One bracket per finger drive, four per gripper, 800 a year, inside a sealed warm housing. It holds a servo, steadies its crank and carries a corner of the circuit board.

Datum: gripper axis at the underside of the 5 mm base plate, z up.

- Plate: M3 threads at (13.3, -20.5) and (32.3, -20.5); 3 mm pins standing 3 mm up at the same x, y -12.65.
- Servo: case 20 x 40 mm, centred at x 22.8, z 37.2, front at y -9.15. Lugs bear at y -16.15, with M4 holes 10 x 48 mm apart.
- Crank: 20 mm disc on the servo's shaft, axis x 22.8, z 47.2, from y -7.15 to 4.95. It enters with the servo from -y. Its far end runs in a flanged bearing, 6 mm outside, flange back at y 5.65. Two rods hang below it, at y 0.
- Board: underside at z 68.5, M3 hole at (23, -10).
- Next carriers: the same part, turned 90 degrees each way about the gripper axis. One has its side at y 9.76, the other the back of its hook at x 9.15.

The crank is pulled down with up to 350 N. The servo sheds up to 5.8 W, through its lugs only.

Without outer support, 350 N at the rods, 7.15 mm from the servo's shoulder, would put 2.5 N m of bending on its shaft. So the part reaches over the crank and down the far side: foot, wall, bridge and hook, all one side view, milled from 6061 flat bar 26 mm wide. The same metal leads the heat down, at an estimated 3 K/W, or about 17 K at 5.8 W.

The wall is 7 mm thick, from lugs to servo front. Its window, 21.6 x 40.8 mm, lets the 20 mm crank through with the servo and leaves 2.2 mm each side. The bridge is 5 to 6 mm thick, with 4.9 mm radii in its inner corners. The hook is 3.5 mm thick, with a 6 mm bearing seat, and ends 6 mm below the shaft.

A foot 3 mm thick takes the M3 screws. A post 3.5 mm high on top carries the board.

CAD program (OpenSCAD, mm):

```openscad
// Servo carrier. It leads one servo's heat from the lugs to the base plate, bears the crank's far end, and carries a corner of the board

$fn = 96;
eps = 0.01;

PLATE_T = 5;
EDGE = 0.3;
LOCATOR_HOLE = 3.1;
LOCATOR_DEPTH = 3.5;
M3_CLEAR = 3.4;
SPLAY = 10;
SEAT_X = 33.7;
SEAT_Z = -14.8;
SERVO_L = 40;
SERVO_SHAFT = 10;
LUG_BELOW = 7;
LUG_HOLES = [10, 48];
SERVO_NOSE = 1.5;
COLLAR_H = 0.5;
CRANK_W = 63;
HUB_T = 4.5;
FORK_W = 5.3;
CHEEK_T = 2.3;
CRANK_L = HUB_T + FORK_W + CHEEK_T;
BEARING_D = 6;
BEARING_FLANGE_T = 0.5;
END_PLAY = 0.2;
CRANK_Y = -HUB_T - FORK_W / 2;
SERVO_Y = CRANK_Y - COLLAR_H - SERVO_NOSE;
LUG_Y = SERVO_Y - LUG_BELOW;
HOOK_Y = CRANK_Y + CRANK_L + END_PLAY + BEARING_FLANGE_T;
CARRIER_W = 26;
CARRIER_TOP = 65;
BRIDGE_T = 6;
BRIDGE_R = 4.9;
HOOK_T = 3.5;
HOOK_BELOW = 6;
BRIDGE_RISE = 1;  // the bridge's underside rises toward the hook, clear of the crank's rim
SERVO_PLAY = 0.8;
WINDOW_W = 21.6;  // the crank passes this window with both its rod ends
WINDOW_R = 2.5;
WINDOW_DEPTH = 9;
LUG_THREAD = 7.5;
LUG_DRILL = 9;
FOOT_L = 8;
FOOT_T = 3;
FOOT_SCREW_Y = -20.5;
FOOT_PITCH = 19;
POST_D = 7;
POST_THREAD = 5.3;
POST_DRILL = 6.2;
BOARD_Z = 68.5;
BOARD_SCREW = [23, -10];

// A point [x, z], from the middle of the slanted face under the base plate that the finger hangs from.
function seat(u, w) = [
    SEAT_X + u * cos(SPLAY) - w * sin(SPLAY),
    SEAT_Z + u * sin(SPLAY) + w * cos(SPLAY)
];

CRANK_X = seat(0, CRANK_W)[0];
CRANK_Z = seat(0, CRANK_W)[1];
SERVO_Z = CRANK_Z + SERVO_SHAFT - SERVO_L / 2;
LUG_SCREWS = [for (i = [-1, 1], k = [-1, 1]) [CRANK_X + i * LUG_HOLES[0] / 2, SERVO_Z + k * LUG_HOLES[1] / 2]];
FOOT_SCREWS = [for (i = [-1, 1]) [CRANK_X + i * FOOT_PITCH / 2, FOOT_SCREW_Y]];
FOOT_LOCATORS = [for (p = FOOT_SCREWS) [p[0], (LUG_Y + SERVO_Y) / 2]];

// A hole down from the origin.
module hole(d, depth) {
    translate([0, 0, -depth])
        cylinder(d = d, h = depth + eps);
}

// A hole down from the origin, with its mouth chamfered by EDGE.
module chamfered_hole(d, depth) {
    r = d / 2;
    rotate_extrude()
        polygon([[0, -depth], [r, -depth], [r, -EDGE], [r + EDGE + eps, eps], [0, eps]]);
}

// The carrier's side view (y, z): foot, wall, bridge and the hook that comes down beyond the crank.
module carrier_profile() {
    under = CARRIER_TOP - BRIDGE_T - BRIDGE_R;
    low = CRANK_Z - HOOK_BELOW;
    end = HOOK_Y + HOOK_T;
    difference() {
        polygon([
            [LUG_Y - FOOT_L, PLATE_T], [SERVO_Y, PLATE_T],
            [SERVO_Y, low], [end, low], [end, CARRIER_TOP], [LUG_Y, CARRIER_TOP],
            [LUG_Y, PLATE_T + FOOT_T], [LUG_Y - FOOT_L, PLATE_T + FOOT_T]
        ]);
        hull() {
            translate([SERVO_Y + BRIDGE_R, under])
                circle(BRIDGE_R);
            translate([HOOK_Y - BRIDGE_R, under + BRIDGE_RISE])
                circle(BRIDGE_R);
            translate([SERVO_Y, low - 1])
                square([HOOK_Y - SERVO_Y, 1]);
        }
    }
}

module carrier() {
    difference() {
        union() {
            translate([CRANK_X, 0, 0])
                rotate([90, 0, 90])
                    linear_extrude(CARRIER_W, center = true)
                        carrier_profile();
            translate([BOARD_SCREW[0], BOARD_SCREW[1], CARRIER_TOP - eps])
                cylinder(d = POST_D, h = BOARD_Z - CARRIER_TOP + eps);
        }

        // board screw
        translate([BOARD_SCREW[0], BOARD_SCREW[1], BOARD_Z]) {
            hole(3, POST_THREAD);
            hole(2.5, POST_DRILL);
        }

        // servo window
        translate([CRANK_X, LUG_Y + WINDOW_DEPTH, SERVO_Z])
            rotate([90, 0, 0])
                linear_extrude(WINDOW_DEPTH + eps)
                    offset(r = WINDOW_R)
                        square([WINDOW_W - 2 * WINDOW_R, SERVO_L + SERVO_PLAY - 2 * WINDOW_R], center = true);

        // lug screws
        for (p = LUG_SCREWS)
            translate([p[0], LUG_Y, p[1]])
                rotate([90, 0, 0]) {
                    hole(4, LUG_THREAD);
                    hole(3.3, LUG_DRILL);
                }

        // crank bearing
        translate([CRANK_X, HOOK_Y, CRANK_Z])
            rotate([90, 0, 0])
                chamfered_hole(BEARING_D, 2 * HOOK_T);

        // foot screws
        for (p = FOOT_SCREWS)
            translate([p[0], p[1], PLATE_T + FOOT_T])
                hole(M3_CLEAR, FOOT_T + eps);

        // foot locators
        for (p = FOOT_LOCATORS)
            translate([p[0], p[1], PLATE_T])
                rotate([180, 0, 0])
                    chamfered_hole(LOCATOR_HOLE, LOCATOR_DEPTH);
    }
}

carrier();
```
